- Lifts an indoor racing quadcopter; this one turns anticlockwise seen from above.
- Thrust: 0.44 N at about 36,000 rpm, with peaks up to 1.2 N. Torque reaches 7 mN m.
- Datum: the seat on the motor, z = 0, a flat 5 mm across.
- Shaft: 1.5 mm, plain and ground, standing 5 mm above the seat. A teacher changes propellers on the spot.
- Motor: 13.5 mm across, its rim 2.7 mm below the seat.
- Guard: a ring whose inner edge passes 28.5 mm from the axis, underside at z = 4.8. The next rotor's axis is 63.6 mm away.
- It hits walls and nets often, and is a wear part.
- 1,000 a year, plus spares. If it is moulded, the shop's press needs walls of about 1 mm.

Repeated strikes call for a tough plastic, and twisted blades in this number justify a mould, so it is polycarbonate, injection moulded.

The diameter is 51 mm, which leaves 3 mm to the guard. Three blades with about 11 mm of chord fit thrust into that small disc. They twist from about 24 degrees at the hub to 15 at the tip. Blades about 1.1 to 1.3 mm thick let the melt fill, at some cost in drag, and taper late to a trailing edge of about 0.5 mm.

The hub pushes on without screws. Its bore is reamed to 1.47 mm over the top 2 mm, above a mouth that tapers from 1.9 mm to guide the shaft. For a solid hub, 0.02 mm of interference holds about 30 mN m against the motor's 7. Heat and creep reduce that, so it needs a test.

Two 2 mm holes stand 0.7 mm from the bore. Even in a solid hub, the tightest fit leaves about 34 MPa at the bore, so a crazed hub is replaced.

The part in CadQuery (millimetres):

```python
"""Propeller CCW."""

import math
import cadquery as cq

SHAFT_D = 1.5
PROP_D, BLADES, TIP_R, TIP_SPAN = 51, 3, 2.8, 11.2
HUB_D, HUB_H, HUB_EDGE, HUB_HOLE, HUB_HOLE_PITCH = 9.5, 4, 0.4, 2, 5
DRAFT = 1
PROP_BORE, PROP_LAND, PROP_MOUTH = SHAFT_D - 0.03, 2, 1.9  # a short land, reamed H7, grips the 1.5 shaft over a tapered mouth
BLADE_ROWS = [(2.5, 2.4, -2.6, 1.9, 26, 0.1, 1.5), (5, 3.9, -4.2, 2.1, 24, 0.3, 1.4), (8, 5, -5.2, 2.4, 23, 0.5, 1.3), (12, 5.4, -5.4, 2.5, 23, 0.6, 1.25),
              (16, 5.5, -5.3, 2.4, 22, 0.6, 1.25), (21, 5.5, -5.2, 2.2, 18, 0.6, 1.2), (26.5, 5.3, -5.1, 2.2, 14.5, 0.6, 1.15)]   # 11% thick, as the melt needs a wall of 1
BLADE_SECTION = [(-1, 0.4), (-0.92, 0.68), (-0.75, 0.88), (-0.4, 0.98), (0, 1), (0.4, 1), (0.75, 0.92), (0.93, 0.62), (1, 0)]


def blade_point(row, hand, place, share=0):
    """A point of a row: across it from -1 (trailing edge) to 1 (nose), and over its mean line by a share of half the thickness."""
    x, lead, trail, height, pitch, camber, thickness = row
    across = place * (lead - trail) / 2
    return cq.Vector(x, hand * ((lead + trail) / 2 + across), height + across * math.tan(math.radians(pitch)) + camber * (1 - place * place) + share * thickness / 2)


def blade(hand):
    corner = math.sqrt((PROP_D / 2) ** 2 - (TIP_SPAN / 2) ** 2)
    plan = (
        cq.Workplane("XY", origin=(0, 0, -2 * HUB_H))
        .moveTo(0, -TIP_SPAN / 2)
        .lineTo(corner, -TIP_SPAN / 2)
        .threePointArc((PROP_D / 2, 0), (corner, TIP_SPAN / 2))
        .lineTo(0, TIP_SPAN / 2)
        .close()
        .extrude(4 * HUB_H)
        .edges("|Z")
        .edges(">X")
        .fillet(TIP_R)
    )
    sections = []
    for row in BLADE_ROWS:
        back = [blade_point(row, hand, place, share) for place, share in BLADE_SECTION]
        face = [blade_point(row, hand, place, -share) for place, share in BLADE_SECTION[-2::-1]]
        sections.append(cq.Wire.assembleEdges([cq.Edge.makeSpline(back + face), cq.Edge.makeLine(face[-1], back[0])]))
    return cq.Workplane(obj=cq.Solid.makeLoft(sections)).intersect(plan)


hand = 1

one, waist = blade(hand), HUB_D / 2
end = waist - HUB_H / 2 * math.tan(math.radians(DRAFT))
part = (
    cq.Workplane("XZ")
    .polyline([(0, 0), (end, 0), (waist, HUB_H / 2), (end, HUB_H), (0, HUB_H)])
    .close()
    .revolve(360, (0, 0, 0), (0, 1, 0))
    .faces("<Z or >Z")
    .edges()
    .fillet(HUB_EDGE)
    .rotate((0, 0, 0), (0, 0, 1), 180 / BLADES)
)
for i in range(BLADES):
    part = part.union(one.rotate((0, 0, 0), (0, 0, 1), i * 360 / BLADES))

bore = cq.Workplane("XY").circle(PROP_BORE / 2).extrude(HUB_H)
mouth = cq.Workplane(obj=cq.Solid.makeCone(PROP_MOUTH / 2, PROP_BORE / 2, HUB_H - PROP_LAND))
hub_hole = cq.Solid.makeCone(HUB_HOLE / 2, HUB_HOLE / 2 + HUB_H * math.tan(math.radians(DRAFT / 2)), HUB_H)
hub_holes = cq.Workplane("XY").polarArray(HUB_HOLE_PITCH / 2, 0, 360, 2).eachpoint(lambda loc: hub_hole.moved(loc))

result = part.cut(bore).cut(mouth).cut(hub_holes)
```
